Design the rear cover of a tabletop robot's head. It hides the wiring and comes off by hand when a teacher needs to reach the sensor. It should look like a head from behind, with no sharp corners.

Heights are above the table; x = 0 is the middle of the head.

- Two side plates, 3 mm thick, centred at x = ±27.5, end at the cover's inner face. Each has a springy tab 20.5 mm high and 3 mm long, centred at height 192.5.
- The head's lid is 58 mm wide and fills heights 223 to 226. Its rear edge meets the cover.
- The body's back panel ends below, at height 168.8. Do not touch it.
- No load beyond pressing on and pulling off, at least ten times, without glue or tools.
- Yearly need: 3,000.

The tabs do the springing, so the cover can be a plain plate with two upright slots. Each slot is 20.4 × 2.9 mm, 0.1 mm tight both ways. The plate is 3 mm plywood, as thick as the tabs are long, so their ends finish flush.

The outline is made of shallow arcs, 67 mm across at the widest, with 4 mm corner radii. A laser follows it as easily as a rectangle. The lower edge bows down to height 170.5 and stays 1.7 mm above the body panel. The upper edge bows up to 226.5, just over the lid, so the lid's rear edge is hidden at the middle.

The weak place is the wood outside each slot, about 3 mm at the slot's lower end. Pull the cover off evenly at both sides.

The model, in OpenSCAD:

```openscad
// Head back, drawn lying flat: y is the height above the table, and z = 0 is the outer face.

$fn = 96;

SHEET = 3;  // basswood plywood as its batch measures, 2.7 to 3.2; the slots' width follows it, their height stays
GRIP = 0.1;  // every slot is this much tighter than what it takes; the kit has no glue
SLOT = SHEET - GRIP;
TAB = 20.5;  // height of the side plates' spring tabs
UPRIGHT_X = 27.5;  // middle of each upright
HEAD_BACK = [170.5, [30, 171], [33.5, 203], [32.5, 225.5], 226.5, 4];
FACE_TAB_Z = 192.5;

// centre of the circle through three points
function arc_centre(a, b, c) =
    let (u = a - b, v = c - b, uu = u * u, vv = v * v)
    b + [v.y * uu - u.y * vv, u.x * vv - v.x * uu] / (2 * cross(u, v));

// points of the arc from a through b to c, less than a half turn, without c itself
function three_point_arc(a, b, c, steps = 48) =
    let (
        m = arc_centre(a, b, c),
        r = norm(a - m),
        start = atan2(a.y - m.y, a.x - m.x),
        end = atan2(c.y - m.y, c.x - m.x),
        sweep = (end - start + 540) % 360 - 180
    )
    [for (i = [0 : steps - 1])
        let (t = start + sweep * i / steps)
        m + r * [cos(t), sin(t)]];

function flip(p) = [-p.x, p.y];

module mortises(length, places, angle = 90) {
    for (p = places)
        translate(p)
            rotate(angle)
                square([length - GRIP, SLOT], center = true);
}

module head_plate(chin, jaw, cheek, brow, crown, radius) {
    difference() {
        offset(r = radius)
            offset(delta = -radius)
                polygon(concat(
                    three_point_arc(flip(jaw), [0, chin], jaw),
                    three_point_arc(jaw, cheek, brow),
                    three_point_arc(brow, [0, crown], flip(brow)),
                    three_point_arc(flip(brow), flip(cheek), flip(jaw))
                ));
        mortises(TAB, [[-UPRIGHT_X, FACE_TAB_Z], [UPRIGHT_X, FACE_TAB_Z]]);
    }
}

linear_extrude(height = SHEET)
    head_plate(HEAD_BACK[0], HEAD_BACK[1], HEAD_BACK[2], HEAD_BACK[3], HEAD_BACK[4], HEAD_BACK[5]);
```
